Datum for this lid: the middle of the deck opening it closes, at the height of its spacers' tops; x points to the robot's rear.

The opening is 122 mm in x by 216 mm in y. An 8 mm wide foam frame surrounds it, 3 mm high when free. Four M5 screws at x ±75, y ±82 pull the lid onto 2 mm spacers, so the foam is squeezed by a third. Two upright walls of a lift, at y ±51.5 to ±54.5, hang over the lid's front as far back as x -63.5, only 5 mm above the datum. Their feet end at x -83. The lid slides in under these walls from behind. A splash wall's soft seal rests on the lid's top, across x -54.

Rain and soil can reach the front edge. The lid carries only the foam's push. Quantity: 20 a year.

The 5 mm under the lift's walls decides the shape. An upturned stiffening edge would hit them, so the lid is a flat plate, 2 mm thick. That leaves 3 mm to lift it off its spacers and slide it back. A flat top is also what the splash wall's seal needs.

It measures 164 x 236 mm. The front edge stops 1 mm short of the feet at x -83, and the plate covers the foam by 2 mm at the sides and 13 mm at front and rear, where the screws sit outside the foam. The corners have an 18 mm radius and the four holes are 5.5 mm.

5052 sheet stands the wet without a coating, and the laser cuts it in one pass with no bend. With 164 mm between screws along the front and rear edges, I'll check on the first unit that the foam seals halfway.

CAD program (build123d, mm):

```python
"""Hatch lid. The middle of the deck opening lies at x 23, y 0 here, and the lid's underside at z 0; so x here is the brief's x plus 23."""

from functools import cache
from build123d import *

Z = Vector(0, 0, 1)
BOTH = (-1, 1)
CLEAR = {3: 3.4, 4: 4.5, 5: 5.5, 6: 6.6, 8: 9}  # clearance holes
THIN = 2
HATCH_X = (-38, 84)
HATCH_Y = 108
HATCH_LAP = 21
GASKET_W = 8
HATCH_SCREWS = [(x, s * 82) for x in (HATCH_X[0] - 14, HATCH_X[1] + 14) for s in BOTH]
LID_X = (HATCH_X[0] - HATCH_LAP, HATCH_X[1] + HATCH_LAP)


def toward(at, way, across=None):
    """A place whose z axis points along way."""
    return Location(Plane(origin=at, x_dir=across, z_dir=way))


def block(x, y, z, radius=0, mode=Mode.ADD):
    """A block between three pairs of faces, with rounded upright edges."""
    with BuildSketch(Plane.XY.offset(min(z))) as outline:
        with Locations((sum(x) / 2, sum(y) / 2)):
            Rectangle(abs(x[1] - x[0]), abs(y[1] - y[0]))
        if radius:
            fillet(outline.vertices(), radius)
    extrude(outline.sketch, abs(z[1] - z[0]), mode=mode)


def rods(points, way, diameter, length, mode=Mode.ADD):
    with Locations(*[toward(point, way) for point in points]):
        Cylinder(diameter / 2, length, align=(Align.CENTER, Align.CENTER, Align.MIN), mode=mode)


def holes(points, way, diameter, depth):
    rods(points, way, diameter, depth, Mode.SUBTRACT)


@cache
def make_hatch_lid():
    with BuildPart() as lid:
        block(LID_X, (-HATCH_Y - GASKET_W - 2, HATCH_Y + GASKET_W + 2), (0, THIN), 18)
        holes([(*at, 0) for at in HATCH_SCREWS], Z, CLEAR[5], THIN)
    return lid.part


result = make_hatch_lid()
```
